- Side handle for a 3.5 kg belt sander, held by one hand, often gloved.
- It screws into a steel boss 16 mm in diameter, with an M8 thread through 9 mm of steel. The boss's end face is the datum.
- The abrasive belt passes about 80 mm from the handle's axis, 6 to 46 mm beyond the datum, so the hand mustn't slide off the grip toward the boss.
- Load: 200 N sideways, 65 mm from the datum.
- Dust, sweat and knocks on building sites.
- Needed: 4,000 a year.

A steel thread has to enter the boss, and a hand wants something warmer and thicker. I mould glass-filled nylon over an M8 x 20 hexagon bolt. The flats of its head keep it from turning in the plastic, and 15 mm of shank stands out, enough to fill the 9 mm thread.

The handle is 130 mm long. A 47 mm guard flange near the boss stops the hand. Beyond it the grip swells at the palm, narrows, and flares toward the end so that it doesn't slip out. Shallow panels with cross ribs give gloves some hold.

A solid grip would sink and cool slowly, so a long core hollows it from the free end and leaves walls of roughly 2 to 4 mm. In the nylon, the neck round the bolt head is the weak place: 200 N x 60 mm = 12 N m, on a ring of about 21 mm outside and 15 mm inside, gives 18 MPa.

The part in FreeCAD (millimetres):

```python
"""Handle."""

import math

import FreeCAD as App
import Part
from FreeCAD import Vector

HANDLE_L, GUARD_R, HANDLE_BOLT_Z = 130, 23.5, 5
GRIP = [(13, 15), (14, 33), (15.5, 53), (15.7, 77), (14.7, 101), (17, 116), (18.5, 127)]


def turned(*profile):
    """A solid of revolution about z from (radius, z) corners."""
    wire = Part.makePolygon([Vector(r, 0, z) for r, z in profile + profile[:1]])
    return Part.Face(wire).revolve(Vector(0, 0, 0), Vector(0, 0, 1), 360)


def grip(under=0):
    """Neck, guard flange and waisted grip."""
    curve = [Vector(r - under, 0, z) for r, z in GRIP]
    spline = Part.BSplineCurve()
    spline.interpolate(curve)
    corners = [
        (17 - under, HANDLE_L),
        (0, HANDLE_L),
        (0, 0),
        (9.5, 0),
        (10.5, 7),
        (GUARD_R, 7.6),
        (GUARD_R, 9.8),
        (14.5, 11),
    ]
    rest = Part.makePolygon([curve[-1]] + [Vector(r, 0, z) for r, z in corners] + [curve[0]])
    wire = Part.Wire([spline.toShape()] + rest.Edges)
    return Part.Face(wire).revolve(Vector(0, 0, 0), Vector(0, 0, 1), 360)


def slot(length, width, z):
    """A round-ended slot along x, right through the handle in y."""
    x, r = (length - width) / 2, width / 2
    a, b = Vector(-x, -20, z - r), Vector(x, -20, z - r)
    c, d = Vector(x, -20, z + r), Vector(-x, -20, z + r)
    outline = [
        Part.LineSegment(a, b),
        Part.Arc(b, Vector(x + r, -20, z), c),
        Part.LineSegment(c, d),
        Part.Arc(d, Vector(-x - r, -20, z), a),
    ]
    wire = Part.Wire([piece.toShape() for piece in outline])
    return Part.Face(wire).extrude(Vector(0, 40, 0))


def handle_outside():
    # a sunk panel with cross ribs on each side
    panels = Part.makeBox(19, 40, 84, Vector(-9.5, -20, 63 - 42))
    along_y = [e for e in panels.Edges if abs(e.Vertexes[0].Y - e.Vertexes[1].Y) > 1]
    panels = panels.makeFillet(8, along_y)
    slots = [slot(15, 5.5, 63 + 9 * (i - 3.5)) for i in range(8)]
    return grip().cut(panels.cut(slots).cut(grip(0.7)))


def handle_hollow():
    return turned((0, 12.5), (9.5, 12.5), (10, 15), (11, 33), (11.6, 53), (12.3, 103), (14.5, 117), (15, HANDLE_L), (0, HANDLE_L))


def handle_bolt():
    return hex_bolt(8, 20).translated(Vector(0, 0, HANDLE_BOLT_Z))


HEXAGON = {6: 10, 8: 13, 12: 18}


def hexagon(d, high):
    flat = HEXAGON[d] / 2
    corner = flat / math.cos(math.pi / 6)
    angles = [i * math.pi / 3 for i in range(6)]
    points = [Vector(corner * math.cos(a), corner * math.sin(a), 0) for a in angles]
    prism = Part.Face(Part.makePolygon(points + points[:1])).extrude(Vector(0, 0, high))
    return prism.common(
        turned((0, 0), (flat - 0.1, 0), (flat + 2, 1.4), (flat + 2, high - 1.4), (flat - 0.1, high), (0, high))
    )


def hex_bolt(d, length):
    shank = Part.makeCylinder(d / 2, length, Vector(0, 0, -length))
    return hexagon(d, {8: 5.3, 12: 7.5}[d]).fuse(shank)


result = handle_outside().cut(handle_hollow()).cut(handle_bolt())
Part.show(result)
```
